- Connects a wall fitting to a tap's union nut when the two don't line up.
- Datum: the gasket face at the tap end, on the nut's axis.
- Nut: G3/4, reaching 14.9 mm along the union. A spanner's jaw needs 13 mm, starting 3.9 mm from the datum.
- Tiles: 25.9 mm from the datum. Behind them is a G1/2 internal thread, 25 mm deep, sealed with tape.
- The fitting can lie up to 6 mm to either side of the nut's axis; the tap's height may shift to suit.
- A round cover, 57 mm inside and centred on the nut, must hide the union.
- 139 N across the axis, acting 171 mm in front of the datum.
- 14 l/min at up to 65 °C; 25 bar test.
- Two per tap: 8,000 a year.

Turning an offset piece in its thread moves its outer end sideways, so the two axes lie 7.5 mm apart, more than the 6 mm asked. Turned from bar, such a crank would waste metal and need an offset chucking from the start. At 8,000 a year it is hot-forged in brass CW617N, then machined on both axes.

The G3/4 thread is 14 mm long. The crank starts at 17 mm, which leaves the nut's spanner its 13 mm. Its flat sides, 22 mm apart, take a spanner for screwing the union into the wall. The G1/2 thread is 20 mm long and ends 22 mm behind the tiles.

Two 12 mm bores, one from each end, overlap by 4 mm inside the crank and leave 2 mm at their blind ends. The 18 mm neck beside the crank is the weakest section: 139 N × 199 mm ÷ 460 mm³ = 60 MPa.

The model, in FreeCAD:

```python
"""Eccentric union."""

import FreeCAD as App
import Part
from FreeCAD import Vector

LEAD = 0.6
G34 = 26.44
G12 = 20.96
ECCENTRIC, UNION_BORE, UNION_RELIEF, UNION_NECK = 7.5, 12, 3, 18  # takes a fitting up to 7.5 mm to either side of the nut's axis
CRANK_AF, CRANK_START, CRANK_END, CRANK_WALL, UNION_L = 22, 17, 25, 2, 48  # 20 mm of G1/2 thread

chamfer = 2 * LEAD
relief_start = CRANK_START - UNION_RELIEF
lower = [
    Part.makeCone(G34 / 2 - chamfer, G34 / 2, chamfer),
    Part.makeCylinder(G34 / 2, relief_start - chamfer, Vector(0, 0, chamfer)),
    Part.makeCylinder(CRANK_AF / 2, UNION_RELIEF, Vector(0, 0, relief_start)),
]

# the crank; its sides take a spanner
r = CRANK_AF / 2
a = Vector(r, 0, CRANK_START)
b = Vector(-r, 0, CRANK_START)
c = Vector(-r, -ECCENTRIC, CRANK_START)
d = Vector(r, -ECCENTRIC, CRANK_START)
outline = Part.Wire([
    Part.Arc(a, Vector(0, r, CRANK_START), b).toShape(),
    Part.LineSegment(b, c).toShape(),
    Part.Arc(c, Vector(0, -ECCENTRIC - r, CRANK_START), d).toShape(),
    Part.LineSegment(d, a).toShape(),
])
crank = Part.Face(outline).extrude(Vector(0, 0, CRANK_END - CRANK_START))

thread_start = CRANK_END + UNION_RELIEF
upper = [
    Part.makeCylinder(UNION_NECK / 2, UNION_RELIEF, Vector(0, -ECCENTRIC, CRANK_END)),
    Part.makeCylinder(G12 / 2, UNION_L - thread_start - chamfer, Vector(0, -ECCENTRIC, thread_start)),
    Part.makeCone(G12 / 2, G12 / 2 - chamfer, chamfer, Vector(0, -ECCENTRIC, UNION_L - chamfer)),
]

union = lower[0].multiFuse(lower[1:] + [crank] + upper)

lower_bore = Part.makeCylinder(UNION_BORE / 2, CRANK_END - CRANK_WALL)
upper_bore = Part.makeCylinder(
    UNION_BORE / 2,
    UNION_L - CRANK_START - CRANK_WALL,
    Vector(0, -ECCENTRIC, CRANK_START + CRANK_WALL),
)
union = union.cut(lower_bore).cut(upper_bore)

result = union
Part.show(result)
```
